Needed 30,000 times a year, this cover closes a robotic mower's sealed room against sun, rain and hose jets. From the rear axle's middle on the lawn (x back, y right, z up), the tub's rim passes (-455,±103), (-387,±203), (-172,±203), (-143,±160), (38,±160), (38,±97), (150,±97), with a bulge of radius 39.7 round (-200,175), at z=138 ahead of x=-176 and 165 behind x=-120; a sponge seal 4.2 mm high follows the tub's wall, and 4.2 mm screws come from below, six in the tail through posts that stand 12 mm above the rim and one at (-181,-188) through a post of 3 mm. On top sit two 58 mm height knobs on 10 mm journals, with pocket floors at (-242,0,216.5) and (-200,175,176.5), turning 320° over nine positions against a 5 mm ball at radius 21; a console at z=227, x=-196 to -52; an antenna neck of 150 mm at (47,0,213); a 34x24 mm key at (-34,-69,227); a camera pod on a 20° nose; hood seats at (-400,±85,171), (-325,±90,198.5), (-195,-160,170); fender screws at (-42,±116,186), (-16,±142,186); and rain pins at (-254,-185,153), (-246,-185,153).

One moulding carries everything on top, so the sealed room has a single long joint. ASA stands up to sunlight without paint, and the volume pays for a large mould. The wall is 3 mm, and the sides lean so that the shell leaves the mould.

Inside, a rib whose tip is 1.5 mm wide in front and 2.1 mm behind follows the seal and stops 2.6 mm above the seam, which squeezes the sponge by 38 percent. The screws enter blind bosses from below, so none of them pierces the outer face.

Each knob's pocket is moulded with its bearing collar, an O-ring seat, nine ball pockets 0.9 mm deep at 40° pitch, and a stop for both ends of the turn. That saves a separate detent plate. Water would stand in these pockets, so the main one drains forward through a slot and the edge one through a 3 mm hole in its floor.

The screw holes for hood, camera pod, console and antenna do pass through the wall and need seals.

The model, in FreeCAD:

```python
"""Cover."""

import FreeCAD as App
import Part
from FreeCAD import Vector
from math import atan, atan2, cos, degrees, radians, sin, tan


def both(half):
    """A whole outline from the half that lies on one side of the first axis."""
    return half + [(c[0], -c[1], *c[2:]) for c in reversed(half)]


def paired(spots):
    return [(x, s * y) for x, y in spots for s in (-1, 1)]


def box(x0, x1, y0, y1, r=0):
    return [(x0, y0, r), (x1, y0, r), (x1, y1, r), (x0, y1, r)]


def polar(r, angle):
    return r * cos(radians(angle)), r * sin(radians(angle))


SHELL = 3
DRAFT = 1
RIB_DRAFT = 0.6
PILOT = {4.2: 3.4, 3.5: 2.8, 2.9: 2.4, 2.2: 1.8}  # for thread-forming screws
CLEAR = {4.2: 4.6, 3.5: 3.9, 2.9: 3.3, 2.2: 2.5}
BOSS = {4.2: 8.4, 3.5: 7, 2.9: 6, 2.2: 4.6}
GROMMET_HOLE = 8
KNOB_TURN = 320
KNOB_STEPS = 9
MAIN = dict(at=(-242, 0), knob_floor=216.5, knob_rim=226)
EDGE = dict(at=(-200, 175), knob_floor=176.5, knob_rim=186)
CUTTERS = (MAIN, EDGE)
SEAM_FRONT, SEAM_REAR = 138, 165
SEAM_RAMP = (-176, -120)
BODY_PLAN = both([(-455, 103, 35), (-387, 203, 45), (-172, 203, 12), (-143, 160, 14), (38, 160, 8), (38, 97, 5), (150, 97, 14)])
WALL_PATH = [(-424, 92, 20), (-368, 176, 30), (-300, 176, 12), (-254, 130, 12), (28, 130, 6.5), (28, 72, 6.5), (105, 72, 8),
             (105, -72, 8), (28, -72, 6.5), (28, -130, 6.5), (-155, -130, 12), (-186, -176, 12), (-225, -176, 7), (-237, -194, 7),
             (-264, -194, 7), (-280, -176, 7), (-368, -176, 30), (-424, -92, 20)]
SEAL_LINE = -2.2  # the seal lies just outside the wall
SEAL_SQUEEZED = 2.6
NOSE_SCREWS = paired([(-440, 75)])
FRONT_SCREWS = paired([(-425, 116), (-352, 189)]) + [(-296, -189)]
SUNK_SCREW, SUNK_POST = (-181, -188), 3  # this one's head is sunk, so the bumper's tab passes under it
SIDE_SCREWS = [(-310, 190), (-252, 186)]
REAR_SCREWS = paired([(-106, 147), (-32, 147)])
DECK_SCREWS = [(55, 85), (98, 85)]
TAIL_SCREWS = paired([*DECK_SCREWS, (119, 30)])
TAIL_POST = 12
HANDLE_SCREWS = paired([(138, 62)])
BOARD_T = 1.6
SENSOR_SCREW_Y = 13.5
NOSE_SLOPE = 20
NOSE_EDGE = (-455, 147)
SHOULDER_Z, CHANNEL_Z, DECK_Z, TAIL_Z, ARM_Z = 236, MAIN["knob_rim"], 227, 213, 186
COVER_SIDE = [(-470, 90), (-470, NOSE_EDGE[1] - 15 * tan(radians(NOSE_SLOPE))), (-277, NOSE_EDGE[1] + 178 * tan(radians(NOSE_SLOPE))), (-262, SHOULDER_Z, 3),
              (-155, SHOULDER_Z, 45), (-55, ARM_Z, 6), (-5, ARM_Z, 10), (38, 170), (46, 182), (170, 182), (170, 90)]
COVER_FRONT = [(y, z, r) for z, y, r in both([(90, 228, 0), (128, 228, 0), (SHOULDER_Z, 96, 10), (SHOULDER_Z, 58, 0), (CHANNEL_Z, 56.5, 0)])]
DECK_PLAN = both([(-192.5, 44, 9), (-90, 44, 0), (-90, 72, 4), (-75, 90.5, 6), (136, 90.5, 4), (156, 72, 0)])
DECK_SIDE = [(-200, 150), (-200, DECK_Z), (8, DECK_Z, 4), (25, TAIL_Z, 4), (127, TAIL_Z, 6), (160, 190), (160, 150)]
DECK_RIBS = (-76, -54, -32, 32, 54, 76)
EDGE_TOWER_R, EDGE_TOWER_Z = 38.5, EDGE["knob_rim"]
KNOB_R = 29
DIAL_Z = 11.5
JOURNAL_D, COLLAR_Z = 10, 4.5
DETENT_R, DETENT_BALL, DETENT_DEPTH, DETENT_HOUSING = 21, 5, 0.9, 8.5
RAIN_AT, RAIN_FLOOR = (-250, -189), 153
RAIN_PINS = [(-254, -185), (-246, -185)]
HOOD_POSTS = [(x, y, z) for x, y0, z in ((-400, 85, 171), (-325, 90, 198.5)) for y in (-y0, y0)]
HOOD_WELL = (-195, -160, 170)
POWER_KEY = (-34, -69)
POWER_KEY_PLAN = box(-17, 17, -12, 12, 5)
POWER_SCREW_X, POWER_BOARD_Z = 25, 213.9
FENDER_SCREWS = [(-42, 116), (-16, 142)]
STOP_X = -166.5
STOP_SPRING_Y = 22
STOP_SENSOR_Z = 221.5
KEYPAD_SCREWS = paired([(-133.5, 33.5), (-65.5, 33.5)])
KEYPAD_BOARD_Z = 231
KEYPAD_SOCKET = (-80, 0)
ANTENNA_AT = (47, 0)
NECK_R = 75
ANTENNA_SCREWS = [polar(65.5, 45 + 90 * k) for k in range(4)]
POD = Vector(NOSE_EDGE[0] + 30.5, 0, NOSE_EDGE[1] + 30.5 * tan(radians(NOSE_SLOPE)))
POD_SCREWS = paired([(16, 22), (62, 28)])
POD_LEAD_X = 42
DRAIN_D = 3

XZ = App.Rotation(Vector(1, 0, 0), 90)
YZ = App.Rotation(Vector(1, 1, 1), 120)


def outline(corners, inset=0.0):
    """The closed wire through the corners, moved inward by inset."""
    spots, n = [Vector(c[0], c[1], 0) for c in corners], len(corners)
    hand = 1 if sum(spots[i - 1].cross(spots[i]).z for i in range(n)) > 0 else -1
    turns = []
    for i, corner in enumerate(corners):
        a, b = (spots[i] - spots[i - 1]).normalize(), (spots[(i + 1) % n] - spots[i]).normalize()
        bend = a.cross(b).z
        at = spots[i] + (b - a) * (inset * hand / bend)
        if len(corner) < 3 or not corner[2]:
            turns.append((at, None, at))
            continue
        r = max(corner[2] - inset * (1 if bend * hand > 0 else -1), 0.4)
        half = a.getAngle(b) / 2
        turns.append((at - a * (r * tan(half)), at + (b - a).normalize() * (r * (1 / cos(half) - 1)), at + b * (r * tan(half))))
    edges = []
    for i, (start, middle, end) in enumerate(turns):
        if middle is not None:
            edges.append(Part.Arc(start, middle, end).toShape())
        edges.append(Part.LineSegment(end, turns[(i + 1) % n][0]).toShape())
    return Part.Wire(edges)


def sketch(corners, inset=0.0, at=Vector(0, 0, 0), turn=App.Rotation()):
    face = Part.Face(outline(corners, inset))
    face.Placement = App.Placement(at, turn)
    return face


def spun(corners, at=(0, 0)):
    return sketch(corners, turn=XZ).revolve(Vector(0, 0, 0), Vector(0, 0, 1), 360).translated(Vector(*at, 0))


def prism(corners, z0, z1):
    return sketch(corners, at=Vector(0, 0, z0)).extrude(Vector(0, 0, z1 - z0))


def side(corners, inset=0.0, y0=-300, y1=300):
    """An outline (x, z), drawn across the mower."""
    return sketch(corners, inset, Vector(0, y0, 0), XZ).extrude(Vector(0, y1 - y0, 0))


def front(corners, inset=0.0, x0=-550, x1=250):
    """An outline (y, z), drawn along the mower."""
    return sketch(corners, inset, Vector(x0, 0, 0), YZ).extrude(Vector(x1 - x0, 0, 0))


def drafted(corners, z0, z1, lean=DRAFT, inset=0.0, datum=None):
    """An outline drawn from z0 to z1 that narrows on its way by lean; it has its size at datum, or else at z0."""
    way = 1 if z1 > z0 else -1
    wires = [outline(corners, inset + way * (z - (z0 if datum is None else datum)) * tan(radians(lean))).translated(Vector(0, 0, z)) for z in (z0, z1)]
    return Part.makeLoft(wires, True, True)


def peg(d, z0, z1, at=(0, 0), lean=RIB_DRAFT):
    """A round of diameter d at z0 that narrows toward z1."""
    end = d / 2 - abs(z1 - z0) * tan(radians(lean))
    return spun([(0, z0), (d / 2, z0), (end, z1), (0, z1)], at)


def sleeve(outer, inner, tip, root, at=(0, 0)):
    """A tube whose wall thickens from its tip to its root."""
    grow = abs(root - tip) * tan(radians(RIB_DRAFT))
    return spun([(inner / 2, tip), (outer / 2, tip), (outer / 2 + grow, root), (inner / 2 - grow, root)], at)


def boss(screw, tip, root, at):
    return sleeve(BOSS[screw], PILOT[screw], tip, root, at)


def rib(a, b, tip, root, t=1.4):
    """A straight rib from a to b, t thick at its tip."""
    a, b = Vector(*a, 0), Vector(*b, 0)
    way = b - a
    bar = drafted(box(0, way.Length, -t / 2, t / 2), tip, root, -RIB_DRAFT)
    return bar.rotated(Vector(0, 0, 0), Vector(0, 0, 1), degrees(atan2(way.y, way.x))).translated(a)


def band(corners, tip, root, outer, inner):
    """A wall between two insets of an outline that thickens from its tip to its root."""
    return drafted(corners, tip, root, -RIB_DRAFT, outer).cut(drafted(corners, tip, root, RIB_DRAFT, inner))


def closed_bosses(screw, spots, mouth, depth):
    """Bosses behind a wall, for screws that enter at the height mouth and go depth up (or down)."""
    way = 1 if depth > 0 else -1
    return [peg(BOSS[screw], mouth + depth + 1.8 * way, mouth + 0.5 * way, at, -DRAFT) for at in spots]


def pilots(screw, spots, mouth, depth):
    return [peg(PILOT[screw], mouth, mouth + depth, at) for at in spots]


def holes(d, spots, z0, z1):
    return [peg(d, z0, z1, at, 0 if abs(z1 - z0) <= 3 else -RIB_DRAFT) for at in spots]


def shifted(spots, by):
    return [(x + by[0], y + by[1]) for x, y in spots]


def seam(x):
    return SEAM_FRONT + (SEAM_REAR - SEAM_FRONT) * min(max((x - SEAM_RAMP[0]) / (SEAM_RAMP[1] - SEAM_RAMP[0]), 0), 1)


def seam_layer(low, high):
    """All that lies between two heights over the seam."""
    xs = (-550, *SEAM_RAMP, 250)
    return side([(x, seam(x) + low) for x in xs] + [(x, seam(x) + high) for x in reversed(xs)])


def sensor_screws():
    """The stop sensor lies across the mower, so its screws stand in a row along x."""
    return [(STOP_X - SENSOR_SCREW_Y, 0), (STOP_X + SENSOR_SCREW_Y, 0)]


def cover_body(t):
    """The cover as a solid, t inside its outer face; it reaches below the seam."""
    corner = Vector(*BODY_PLAN[0][:2], 0)
    way, rise = Vector(*BODY_PLAN[1][:2], 0) - corner, tan(radians(17))
    cheek = side([(-40, 147.5 - 40 * rise), (260, 147.5 + 260 * rise), (260, 300), (-40, 300)], -t, -200, 300)
    cheek = cheek.rotated(Vector(0, 0, 0), Vector(0, 0, 1), degrees(atan(way.y / way.x)) - 90).translated(corner)
    cheek = cheek.common(side([(-500, 100), (-302 + t, 100), (-288 + t, 300), (-500, 300)]).common(front([(135 - t, 100), (250, 100), (250, 300), (100 - t, 300)])))
    bevel = [(y, z) for z, y in both([(150, 110), (DECK_Z - 22, 110), (DECK_Z + 5, 83)])]
    body = side(COVER_SIDE, t).common(front(COVER_FRONT, t))
    body = body.cut([cheek, cheek.mirror(Vector(0, 0, 0), Vector(0, 1, 0))])
    body = body.fuse(drafted(DECK_PLAN, DECK_Z + 3, 155, -1.5, t, DECK_Z).common(side(DECK_SIDE, t)).common(front(bevel, t)))
    body = body.common(drafted(BODY_PLAN, 125, 245, 1.2, t, SEAM_FRONT))
    body = body.fuse([
        spun([(0, 125), (EDGE_TOWER_R + 1.2 - t, 125), (EDGE_TOWER_R - t, EDGE_TOWER_Z - t, 4 - t), (0, EDGE_TOWER_Z - t)], EDGE["at"]),
        *[peg(2 * (7.5 - t), z - t, z - 16, (x, y), -2) for x, y, z in HOOD_POSTS]])
    return body.cut([
        spun([(0, EDGE["knob_floor"] - t), (KNOB_R + 0.8 + t, EDGE["knob_floor"] - t), (KNOB_R + 1.05 + t, EDGE_TOWER_Z - t), (34 + t, EDGE_TOWER_Z - t), (40 + t, 240), (0, 240)], EDGE["at"]),
        peg(2 * (KNOB_R + 0.8 + t), MAIN["knob_floor"] - t, 240, MAIN["at"], -1.5),
        peg(2 * (NECK_R + 0.5 + t), TAIL_Z - t, 240, ANTENNA_AT, -2),
        drafted(box(-16, 16, -20, 13.5, 9), RAIN_FLOOR - t, 180, -2, -t).translated(Vector(*RAIN_AT, 0)),
        peg(17 + 2 * t, HOOD_WELL[2] - t, 200, HOOD_WELL[:2], -2)])


def make_cover():
    room = cover_body(SHELL).cut([
        band(WALL_PATH, 130, 240, SEAL_LINE - 0.65, SEAL_LINE + 0.65).common(seam_layer(SEAL_SQUEEZED, 110)),  # the rib that presses on the seal
        *[boss(4.2, seam(x), seam(x) + 50, (x, y)) for x, y in NOSE_SCREWS + FRONT_SCREWS + SIDE_SCREWS + REAR_SCREWS + HANDLE_SCREWS],
        boss(4.2, SEAM_FRONT + SUNK_POST, SEAM_FRONT + 50, SUNK_SCREW),
        *[boss(4.2, SEAM_REAR + TAIL_POST, TAIL_Z, at) for at in TAIL_SCREWS],
        *[rib((x, s * (y + 2)), (x, s * (y + 5)), SEAM_REAR + TAIL_POST, TAIL_Z, 7) for x, y in DECK_SCREWS for s in (-1, 1)],  # webs to the deck's wall
        *[boss(2.9, POWER_BOARD_Z + BOARD_T, DECK_Z, at) for at in power_screws()],
        *[peg(BOSS[2.9], STOP_SENSOR_Z, DECK_Z, at, -RIB_DRAFT) for at in sensor_screws()],
        *[peg(6.4, RAIN_FLOOR - 6, RAIN_FLOOR, at, -DRAFT) for at in RAIN_PINS],
        *closed_bosses(4.2, paired(FENDER_SCREWS), ARM_Z, -11)])
    crest = side([(100, TAIL_Z - 1), (100, TAIL_Z + 3), (127, TAIL_Z + 3), (138, TAIL_Z - 7.5), (137, TAIL_Z - 8), (126, TAIL_Z - 1)])
    crest = crest.cut(peg(2 * NECK_R + 3, TAIL_Z - 12, TAIL_Z + 5, ANTENNA_AT, -2))
    ball, ends = DETENT_BALL / 2, (90, 450 - KNOB_TURN)
    stop = rib(polar(DETENT_R, ends[0] + 6), polar(DETENT_R, ends[1] - 6), COLLAR_Z, -0.5, 3.2).cut([detent_housing(polar(DETENT_R, a), -1) for a in ends])
    knobs = [Vector(*unit["at"], unit["knob_floor"]) for unit in CUTTERS]
    cover = cover_body(0).common(seam_layer(0, 120))
    cover = cover.cut(room)
    cover = cover.fuse([
        *[crest.common(rib((95, y), (145, y), TAIL_Z + 4, TAIL_Z - 10, 2.4)) for y in DECK_RIBS],
        # each knob's bearing and stop
        *[part.translated(place) for place in knobs for part in (peg(17.6, -1, COLLAR_Z, lean=DRAFT), stop)],
        # under the console: spacers for the keypad board, closed bosses for the stop sensors' screws, and pegs for the button's springs
        *[peg(BOSS[2.9], DECK_Z + 5, DECK_Z - 1, at, -DRAFT) for at in sensor_screws()],
        *[peg(BOSS[3.5], KEYPAD_BOARD_Z, DECK_Z - 1, at, -DRAFT) for at in KEYPAD_SCREWS],
        *[sleeve(6.2, 2.8, DECK_Z + 6, DECK_Z, (STOP_X, y)) for y in (-STOP_SPRING_Y, STOP_SPRING_Y)]])
    cover = cover.cut([
        *[spun([(0, -SHELL), (JOURNAL_D / 2 + 1.2, -SHELL), (JOURNAL_D / 2 + 0.17, 1 - SHELL), (JOURNAL_D / 2 + 0.12, COLLAR_Z - 2.6), (6.65, COLLAR_Z - 2.6), (6.65, COLLAR_Z), (0, COLLAR_Z)]).translated(place) for place in knobs],
        *[Part.makeSphere(ball, place + Vector(*polar(DETENT_R, 90 - k * KNOB_TURN / (KNOB_STEPS - 1)), ball - DETENT_DEPTH)) for place in knobs for k in range(KNOB_STEPS)],
        *[tick(KNOB_R + 1.8, KNOB_R + 4.6).translated(Vector(*unit["at"], unit["knob_rim"])) for unit in CUTTERS],
        # the main knob's pocket drains forward under the hood, the edge knob's through its floor
        drafted(box(-KNOB_R - 9, -KNOB_R + 2, -5, 5), 0, DIAL_Z, -2).translated(knobs[0]),
        peg(DRAIN_D, -SHELL, 0, (0, KNOB_R - 1.7), 0).translated(knobs[1]),
        *pilots(2.9, sensor_screws(), STOP_SENSOR_Z, 8.8),
        *holes(CLEAR[3.5], KEYPAD_SCREWS, KEYPAD_BOARD_Z, DECK_Z - SHELL),
        prism(box(-6, 6, -14, 14, 2), DECK_Z - SHELL, DECK_Z).translated(Vector(*KEYPAD_SOCKET, 0)),
        prism(POWER_KEY_PLAN, DECK_Z - SHELL, DECK_Z).translated(Vector(*POWER_KEY, 0)),
        *holes(CLEAR[4.2], shifted(ANTENNA_SCREWS, ANTENNA_AT), TAIL_Z - SHELL, TAIL_Z),
        *holes(16, [ANTENNA_AT], TAIL_Z - SHELL, TAIL_Z),
        *[peg(CLEAR[3.5], z - SHELL, z, (x, y), 0) for x, y, z in [*HOOD_POSTS, HOOD_WELL]],
        *pilots(4.2, paired(FENDER_SCREWS), ARM_Z, -11),
        *[peg(2.9, RAIN_FLOOR - 6, RAIN_FLOOR, at, 0) for at in RAIN_PINS],
        *[peg(d, -4, 4, lean=0).translated(nose_place(*at, -SHELL / 2)) for at, d in [*[(at, 5.4) for at in POD_SCREWS], ((POD_LEAD_X, 0), GROMMET_HOLE)]]])
    return cover.removeSplitter()


def detent_housing(at, foot):
    """The tube under a knob that holds the detent ball; it meets the cover's stop at both ends of the turn."""
    return peg(DETENT_HOUSING - 2 * (DIAL_Z - 1.5 - foot) * tan(radians(DRAFT)), foot, DIAL_Z - 1.5, at, -DRAFT)


def tick(inner, outer):
    """A mark that the cutting height is read by, sunk in a face at z = 0."""
    return prism(box(-0.5, 0.5, inner, outer), -0.4, 0.1)


def power_screws():
    return shifted([(-POWER_SCREW_X, 0), (POWER_SCREW_X, 0)], POWER_KEY)


def nose_place(x, y, z):
    """A place on the cover's nose, counted square to it from the foot of the pod's face."""
    return POD + App.Rotation(Vector(0, 1, 0), -NOSE_SLOPE).multVec(Vector(x, y, z))


result = make_cover()
Part.show(result)
```
